The upper link of a robot leg joins two parallel servo shafts 37 mm apart. Each shaft carries a nylon horn with two arms along the line between the shafts; the arms are 1.8 mm thick, reach 10 mm from the centre and have a 1.2 mm screw hole at 7 mm. Both horns lie against the same face of the link, and their centre screws, with 3.2 mm heads, are driven from the other face.

Either servo can stall at 0.13 N m. A sideways push of 1.8 N at the foot, 85 mm from the second shaft, can also twist the link. The leg works indoors, and students should be able to cut a spare with hand tools. Eight are needed this year.

With both horns on one face, a flat plate is enough. It is routed from 3 mm plywood, drilled and countersunk in the same set-up, and its plain rectangle can be copied with a saw.

The length is 37 + 2 x 12.5 = 62 mm, so the wood backs each horn to 2.5 mm past its tip. The width is 21 mm.

Each horn takes two 1.6 mm countersunk screws that form their thread in the horn's own holes. The countersinks are 0.95 mm deep, which leaves 2 mm of wood under the heads. A 3.6 mm hole over each shaft passes the centre screw.

Strength is not the limit. The push at the foot twists the plate with 1.8 N x 85 mm = 153 N mm. Beside a shaft hole, where 17.4 mm of width remain, that is 3 x 153/(17.4 x 3²) = 2.9 MPa.

CAD program (CadQuery, mm):

```python
"""Thigh."""

import math

import cadquery as cq

HORN_RADIUS = 7
FLAT_CLEAR, FLAT_SINK = 1.7, 3.6  # countersink ISO 15065
ACCESS_D = 3.6
PLY = 3
THIGH_LENGTH, THIGH_WIDTH, THIGH_CENTRES = 62, 21, 37


def horn_holes(arms):
    """Where the screws meet a horn: a straight one lies along x, a cross stands on its diagonals."""
    start = 45 if arms == 4 else 0
    angles = [math.radians(start + i * 360 / arms) for i in range(arms)]
    return [(HORN_RADIUS * math.cos(a), HORN_RADIUS * math.sin(a)) for a in angles]


def flat_screw_places(hubs, arms):
    return [(x + dx, y + dy) for x, y in hubs for dx, dy in horn_holes(arms)]


THIGH_HUBS = [(0, 0), (THIGH_CENTRES, 0)]
THIGH_FLATS = flat_screw_places(THIGH_HUBS, 2)

thigh = (
    cq.Workplane("XY")
    .moveTo(THIGH_CENTRES / 2, 0)
    .rect(THIGH_LENGTH, THIGH_WIDTH)
    .extrude(-PLY)
    .pushPoints(THIGH_HUBS)
    .hole(ACCESS_D)
    .pushPoints(THIGH_FLATS)
    .cskHole(FLAT_CLEAR, FLAT_SINK, 90)
)

result = thigh
```
